Plastic bottles with 40 to 45 mm mouths are centred, sealed and carried at one end by this part, which turns with them at up to 100 rpm while air at about 0.2 bar passes through its middle. It runs on two 608 bearings (22 mm outside, 7 mm wide) side by side; from their rear face, a fixed hub 26 mm across ends 4.1 mm behind, and a fixed air nozzle of 10 mm diameter runs from 14 to 31 mm ahead, where a 10 x 14 x 3 mm U-cup must keep the air out of the bearings. The bottle presses on it with 82 N, in a fault 491 N, and with 32.5 N sideways; it rides on a fast air cylinder, so mass counts. We make 200 a year.

The outside tapers from 66 to 36 mm over 25.5 mm, about 30 degrees a side. That centres any mouth in the range, and is far too steep to stick. A 45 mm mouth sits 7.7 mm behind the tip, whose edge is rounded to 1.5 mm.

I turn it from 6061-T6 for low mass. Bearing seat, both grooves and rim are cut in one chucking, so the taper's reference runs true to the bearings.

The outer rings turn under a fixed side load, so they need a tight seat: 21.99 mm, JS7. The bottle's push goes from a shoulder straight into the rings. The circlip, in a 23 mm groove behind them, only holds the cone on when it is pulled.

The front bore is 10.3 mm, clear of the nozzle by 0.15 mm all round. The U-cup sits in a groove 14 mm across and 3.5 mm wide, ahead of the bearings.

The part in CadQuery (millimetres):

```python
"""Cone. z runs forward from its back face; the bearings' rear face, from which the brief measures, lies at z = 2.6."""

import cadquery as cq

LEAD_IN = 0.3
CONE_D = 66
CONE_RIM = 8.5
CONE_TIP_D = 36
CONE_L = 34
CONE_R = 1.5
B608 = (8, 12.5, 22, 7)  # bore, inner ring, outside, width
CONE_CLIP_LIP, CONE_GROOVE_D, CONE_GROOVE_W = 1.5, 23, 1.1  # DIN 472 for a 22 mm bore
CONE_SEAT_D = B608[2] - 0.01
CONE_BEARING_AT = CONE_CLIP_LIP + CONE_GROOVE_W
CONE_SHOULDER = CONE_BEARING_AT + 2 * B608[3]
CUP_SEAL_D = 14
CUP_SEAL_GROOVE_W = 3.5
CUP_SEAL_BORE = 10.3
CONE_RELIEF_D, CONE_RELIEF_L, CONE_BORE, CONE_SEAL_AT = 18, 1, CUP_SEAL_BORE, 20


def turned(*runs):
    """A solid revolved about z, from runs of (diameter, z)."""
    points = [(d / 2, z) for run in runs for d, z in run]
    return cq.Workplane("XZ").polyline(points).close().revolve(360, (0, 0, 0), (0, 1, 0))


def groove(d, z, width):
    """The cutter for a groove of a given diameter, from z upward."""
    return cq.Workplane("XY").workplane(offset=z).circle(d / 2).extrude(width)


CONE_FRONT = [(CONE_TIP_D, CONE_L), (CONE_D, CONE_RIM)]
CONE_BACK = [(CONE_D - 1, 0), (CONE_D, 0.5)]
CONE_INSIDE = [
    (B608[2] + 2 * LEAD_IN, 0),
    (CONE_SEAT_D, LEAD_IN),
    (CONE_SEAT_D, CONE_SHOULDER),
    (CONE_RELIEF_D, CONE_SHOULDER),
    (CONE_RELIEF_D, CONE_SHOULDER + CONE_RELIEF_L),
    (CONE_BORE, CONE_SHOULDER + CONE_RELIEF_L),
]
CONE_MOUTH = [(CONE_BORE, CONE_L - LEAD_IN), (CONE_BORE + 2 * LEAD_IN, CONE_L)]

cone = (
    turned(CONE_FRONT, CONE_BACK[::-1], CONE_INSIDE, CONE_MOUTH)
    .faces(">Z")
    .edges(cq.selectors.RadiusNthSelector(-1))
    .fillet(CONE_R)
    .cut(groove(CONE_GROOVE_D, CONE_CLIP_LIP, CONE_GROOVE_W))
    .cut(groove(CUP_SEAL_D, CONE_SEAL_AT, CUP_SEAL_GROOVE_W))
)

result = cone
```
